The plate between the two stages of an oil-sealed vane pump. Positions are (across, up) from the shaft, in mm.
- Iron stators on both faces: 46 mm radius about (0, −5), flat top at 48, bores 60 mm about (0, −5).
- Two rotors meet inside the plate, each with a 23.97 mm journal 13.5 mm long. Load up to 210 N each, 1,400 rpm.
- The first stage draws in 2.3 L/s. Its gas leaves by a 12 mm port at (−17, 21) and enters the second stage, which is half as long and takes 1.15 L/s, by one at (17, 21).
- Valve wells in both stators, from −43 to −6 across and 32 to 39 up, must share their oil.
- Oil between the first rotor's vanes must escape to the pocket left of its drum.
- M6 studs: (±39, −5), (0, 34), (0, −44).
- M5 setting screws: into the first stator at (36.6, 8.3), (−36.6, −18.3); from the second at (36.6, −18.3), (−36.6, 8.3).
- Splash plate: M4 at (−19, 48).
- 3,000 yearly.

Two journals of 13.5 mm need 27 mm, so the plate is 28 mm thick and the rotors keep 1 mm between their ends. One 24 mm bore runs straight through and can be honed in one pass, which puts both journals on one axis. About 11 mm of each bears: 210 / (24 × 11) = 0.8 MPa.

The gas has to cross over the shaft. A 12 mm hole from each face meets an 8.5 mm passage drilled from the side, whose mouth takes a taper plug. At 1.15 L/s through 57 mm² the gas moves at about 20 m/s. The passage clears the bearing bore by 4.7 mm.

A groove 3 mm wide and 2 mm deep on the first stage's face leads from the bore past the drum's edge, so the vanes don't have to squeeze trapped oil. A 5.5 mm hole joins the valve wells.

Sand-cast grey iron matches the stators' growth and makes a good bearing in oil. It is stress-relieved before the faces are ground, since they seal without gaskets.

The part in build123d (millimetres):

```python
"""Middle plate."""

from collections import namedtuple
from math import cos, radians, sin, tan
from build123d import *

CLEAR = {3: 3.4, 4: 4.5, 5: 5.5, 6: 6.6}
COARSE = {2.5: 0.45, 3: 0.5, 4: 0.7, 5: 0.8, 6: 1}
BORE_D, ROTOR_D, JOURNAL_D = 60, 50, 24  # 98 cm3 a turn, 2.3 L/s at 1400 rpm
ECC = (BORE_D - ROTOR_D) / 2
SETTING_ANGLE = 20
SETTING_HEAD = 9.5
SETTING_GRIP = 22
LEAD_IN, LEAD_ANGLE = 0.7, 30  # at the mouth of each bore that takes a seal or a journal
MIDDLE_T = 28
STACK_R, STACK_TOP, SAND_DRAFT = 46, 48, 1
DECK = 32
WEIR_V = 39
STUD_R = 39
STUDS = [(STUD_R, -ECC), (0, STUD_R - ECC), (-STUD_R, -ECC), (0, -STUD_R - ECC)]
LINK_U = 17
LINK_V = 21
LINK_D = 12
VENT_U, VENT_W, VENT_DEPTH = -27, 3, 2  # a groove from the room between the vanes to the pocket that is cut off from the inlet
SPLASH_Y = -19
UP = (0, 0, 1)
DOWN = (0, 0, -1)
LEFT = (-1, 0, 0)
FROM_TOP = (0, -1, 0)
Holes = namedtuple("Holes", "name places along d depth kind pitch", defaults=("drill", None))


def level(points, z):
    return [(u, v, z) for u, v in points]


def polar(r, angle):
    return r * cos(radians(angle)), r * sin(radians(angle))


def pilot(h):
    """Diameter and depth of the drilled hole under a thread or a reamed seat."""
    if h.kind == "tap":
        pitch = h.pitch or COARSE[h.d]
        return h.d - pitch, h.depth + 3 * pitch
    return (round(h.d - 0.2, 1), h.depth + 1) if h.kind == "ream" else (h.d, h.depth)


def setting_places(joint):
    """The two setting screws of a joint, counted from the front; those of the next joint lean the other way."""
    return [(u, v - ECC) for u, v in (polar(r, SETTING_ANGLE * (-1) ** joint) for r in (STUD_R, -STUD_R))]


def setting_holes(joint, z, along, t, grip=SETTING_GRIP):
    places = level(setting_places(joint), z)
    return [Holes("setting screw heads", places, along, SETTING_HEAD, t - grip, "flat")] * (t > grip) + [Holes("setting screws", places, along, CLEAR[5], t + 1)]


def setting_threads(joint, z, along):
    return Holes("setting screw threads", level(setting_places(joint), z), along, 5, 10, "tap")


def stud_holes(t):
    """From both faces of a stator or the middle plate."""
    return [Holes("stud holes", level(STUDS, z), way, CLEAR[6], t / 2 + 1) for z, way in ((0, UP), (t, DOWN))]


def baffle_thread(t):
    return Holes("baffle screw", [(SPLASH_Y, STACK_TOP, t / 2)], FROM_TOP, 4, 10, "tap")


MIDDLE_HOLES = [*stud_holes(MIDDLE_T), *setting_holes(2, 0, UP, MIDDLE_T), setting_threads(3, 0, UP), baffle_thread(MIDDLE_T),
                Holes("oilway from well to well", [(-28, (DECK + WEIR_V) / 2, 0)], UP, CLEAR[5], MIDDLE_T + 1),
                Holes("link from first stage", [(-LINK_U, LINK_V, MIDDLE_T)], DOWN, LINK_D, MIDDLE_T / 2 + 5),
                Holes("link to second stage", [(LINK_U, LINK_V, 0)], UP, LINK_D, MIDDLE_T / 2 + 5),
                Holes("cross passage", [(STACK_R, LINK_V, MIDDLE_T / 2)], LEFT, 8.5, STACK_R + LINK_U),
                Holes("passage plug", [(STACK_R, LINK_V, MIDDLE_T / 2)], LEFT, 10, 10, "tap", 1)]  # for a DIN 906 taper plug, drawn parallel


def rod(d, z0, z1, at=((0, 0),), mode=Mode.ADD):
    with Locations(*level(at, (z0 + z1) / 2)):
        Cylinder(d / 2, abs(z1 - z0), mode=mode)


def bore(d, z0, z1, at=((0, 0),)):
    rod(d, z0, z1, at, Mode.SUBTRACT)


def drill(holes):
    for h in holes:
        d, depth = pilot(h)
        point = 0 if h.kind == "flat" else d / 2 * tan(radians(20))
        with BuildPart() as tool:
            spin([(0, 0), (d / 2, 0), (d / 2, depth), (0, depth + point)])
            rod(h.d, 0, h.depth)
        with Locations(*[Plane(place, z_dir=h.along) for place in h.places]):
            add(tool.part, mode=Mode.SUBTRACT)


def spin(points, mode=Mode.ADD):
    with BuildSketch(Plane.XZ) as half:
        Polygon(*points, align=None)
    revolve(half.sketch, Axis.Z, mode=mode)


def lead_in(mouth, along, d):
    with Locations(Plane(mouth, z_dir=along)):
        Cone(d / 2 + LEAD_IN, d / 2 - LEAD_IN, 2 * LEAD_IN / tan(radians(LEAD_ANGLE)), align=(Align.CENTER, Align.CENTER, Align.MIN), mode=Mode.SUBTRACT)


def plate_blank(t, stock=0):
    """A stator or plate, drafted both ways from its middle; stock lies on both faces and the top."""
    with BuildPart() as p:
        with BuildSketch(Plane.XY.offset(t / 2)), Locations((0, -ECC)):
            Circle(STACK_R)
            Rectangle(2 * STACK_R, ECC + STACK_TOP + (stock or 1), align=(Align.CENTER, Align.MIN))
        extrude(amount=t / 2 + stock, taper=SAND_DRAFT)
        mirror(about=Plane.XY.offset(t / 2))
        if not stock:
            split(bisect_by=Plane.XZ.offset(-STACK_TOP))
    return p.part


def bearing_plate(t):
    """The plate behind a stage, with the groove that vents the room between its vanes."""
    with BuildPart() as p:
        add(plate_blank(t))
        bore(JOURNAL_D, 0, t)
        lead_in((0, 0, t), DOWN, JOURNAL_D)
        with BuildSketch(Plane.XY.offset(t)), Locations((VENT_U / 2, 0)):
            SlotCenterToCenter(-VENT_U, VENT_W)
        extrude(amount=-VENT_DEPTH, mode=Mode.SUBTRACT)
    return p.part


with BuildPart() as p:
    add(bearing_plate(MIDDLE_T))
    lead_in((0, 0, 0), UP, JOURNAL_D)
    drill(MIDDLE_HOLES)

result = p.part
```
